Users bolt their grippers to this part, the last of a robot arm. It stands on a force sensor that must feel everything the tool feels. Heights count from the sensor's hub.

- Tool face at 12.6 mm, to ISO 9409-1-50-4-M6: Ø63 pilot, Ø31.5 recess, four M6 threads on Ø50 at 45°, a Ø6 pin hole at 0° on that circle. Screws enter up to 8 mm.
- Hub: raised face of Ø30 with a Ø8 centre bore, six M4 threads on Ø22 from 30°, and a 3 mm pin at 0°, 12.5 mm from the axis, standing out 4 mm. The rest of the sensor lies 1 mm lower.
- The fixed housing around it has a Ø70 bore that ends at 5.5 mm. No hard contact is allowed, yet the gap must be sealed to IP54.
- Loads: 28 N m about the axis, 9 N m of tilt.
- 4,000 a year.

The tool's load may reach the housing only through the sensor. So the rim is Ø69.4, 0.3 mm clear of the bore all round, and only a soft O-ring bridges the gap. Its groove is 0.9 mm deep, which squeezes the 1.5 mm cord by 0.3 mm.

I turn the part from 7075-T6 and drill it. Six M4 screws hold it to the hub from the tool side, with their heads sunk flush in the floor of the standard recess. At 28 N m each holds 28 / 0.011 / 6 = 424 N by friction, which asks for 2.8 kN of preload at a friction of 0.15. A Ø7.96 spigot centres the flange and the pin sets its angle.

The M6 threads are 8 mm deep. Their drill points end 10.9 mm down, so 1.7 mm of metal stays closed and no water gets through there. The M4 holes do go through. Threadlocker in the hub's threads can't seal them alone: water that creeps under a head can leave between flange and hub, behind the O-ring. So each head also needs a ring of sealant under it.

The part in FreeCAD (millimetres):

```python
"""Tool flange."""

import FreeCAD as App
import Part
from FreeCAD import Vector
import math

WRIST_3_OFFSET = 99.6
PITCH = {3: 0.5, 4: 0.7, 6: 1}
CLEARANCE = {3: 3.4, 4: 4.5, 6: 6.6}
COUNTERBORE = {3: 6, 4: 8, 6: 11}
SLIP = 0.02
LEAD_IN = 0.5
SMALL_OUT = 49  # from the crossing of the axes to the output seam
DOWEL_LENGTH = 8

TOOL_FACE = WRIST_3_OFFSET - SMALL_OUT
SENSOR_R = 37.5
TOOL_PILOT_R, TOOL_PILOT, TOOL_RECESS_R, TOOL_RECESS, TOOL_BOLT_R, TOOL_PIN, TOOL_THREAD = 31.5, 6.5, 15.75, 6, 25, 6, 8  # ISO 9409-1-50-4-M6
SENSOR_LEDGE = 29
FLEXURE_THICK = 8
FLEXURE_BOSS = 1
HUB_SCREW_R = 11
HUB_PIN_R = 12.5
HUB_PILOT_R = 4
HUB_PILOT = 2
TOOL_PLATE_AT = SENSOR_LEDGE + FLEXURE_THICK + FLEXURE_BOSS
TOOL_PLATE_THICK = TOOL_FACE - TOOL_PLATE_AT
TOOL_PLATE_R = 34.7
SEAL_GROOVE_R = 33.8
SEAL_GROOVE = 2.1
SEAL_AT = 3
HUB_SCREW_SEAT = 2.6


def polar(r, angle):
    return r * math.cos(math.radians(angle)), r * math.sin(math.radians(angle))


def half_section(points):
    """A face to revolve about z. A point is (r, z)."""
    return Part.Face(Part.makePolygon([Vector(r, 0, z) for r, z in [*points, points[0]]]))


def turned(points):
    return half_section(points).revolve(Vector(0, 0, 0), Vector(0, 0, 1), 360)


def ring(inner, outer, length):
    return turned([(inner, 0), (outer, 0), (outer, length), (inner, length)])


def drill_point(d):
    return d / 2 * math.tan(math.radians(20))


def tap_drill_depth(m, depth):
    return depth + 2 * PITCH[m]


def tapped(m, depth):
    """A blind tapped hole that goes down from the origin."""
    core, floor = m - PITCH[m], tap_drill_depth(m, depth)
    return turned([(0, 0), (m / 2, 0), (m / 2, -depth), (core / 2, -depth), (core / 2, -floor), (0, -floor - drill_point(core))])


def reamed(d, depth):
    """A blind reamed hole that goes down from the origin."""
    core = d - 0.2
    return turned([(0, 0), (d / 2, 0), (d / 2, -depth), (core / 2, -depth), (core / 2, -depth - 0.6), (0, -depth - 0.6 - drill_point(core))])


HUB_HOLES = [polar(HUB_SCREW_R, 30 + 60 * k) for k in range(6)]
HUB_PIN = polar(HUB_PIN_R, 0)
TOOL_BOLTS = [polar(TOOL_BOLT_R, 45 + 90 * k) for k in range(4)]
TOOL_PLATE_FRONT = [(TOOL_PILOT_R - LEAD_IN, TOOL_PLATE_THICK), (TOOL_PILOT_R, TOOL_PLATE_THICK - LEAD_IN), (TOOL_PILOT_R, TOOL_PLATE_THICK - TOOL_PILOT),
                    (TOOL_PLATE_R - LEAD_IN, TOOL_PLATE_THICK - TOOL_PILOT), (TOOL_PLATE_R, TOOL_PLATE_THICK - TOOL_PILOT - LEAD_IN)]
TOOL_PLATE_BACK = [(HUB_PILOT_R - SLIP - LEAD_IN, -HUB_PILOT), (HUB_PILOT_R - SLIP, LEAD_IN - HUB_PILOT), (HUB_PILOT_R - SLIP, 0), (TOOL_PLATE_R - LEAD_IN, 0), (TOOL_PLATE_R, LEAD_IN)]
TOOL_PLATE_RECESS = [(TOOL_RECESS_R + LEAD_IN, TOOL_PLATE_THICK), (TOOL_RECESS_R, TOOL_PLATE_THICK - LEAD_IN), (TOOL_RECESS_R, TOOL_PLATE_THICK - TOOL_RECESS)]

floor = TOOL_PLATE_THICK - TOOL_RECESS
plate = turned([(0, -HUB_PILOT), *TOOL_PLATE_BACK, *TOOL_PLATE_FRONT[::-1], *TOOL_PLATE_RECESS, (0, floor)])
plate = plate.cut(ring(SEAL_GROOVE_R, SENSOR_R, SEAL_GROOVE).translated(Vector(0, 0, SEAL_AT - SEAL_GROOVE / 2)))
for p in TOOL_BOLTS:
    plate = plate.cut(tapped(6, TOOL_THREAD).translated(Vector(*p, TOOL_PLATE_THICK)))
plate = plate.cut(reamed(TOOL_PIN, TOOL_PIN).translated(Vector(TOOL_BOLT_R, 0, TOOL_PLATE_THICK)))
for p in HUB_HOLES:
    plate = plate.cut(Part.makeCylinder(COUNTERBORE[4] / 2, floor - HUB_SCREW_SEAT, Vector(*p, HUB_SCREW_SEAT)))
    plate = plate.cut(Part.makeCylinder(CLEARANCE[4] / 2, floor, Vector(*p, 0)))
pin_hole = reamed(3 + 2 * SLIP, DOWEL_LENGTH / 2 + 0.3).rotated(Vector(0, 0, 0), Vector(1, 0, 0), 180)
plate = plate.cut(pin_hole.translated(Vector(*HUB_PIN, 0)))

result = plate.removeSplitter()
Part.show(result)
```
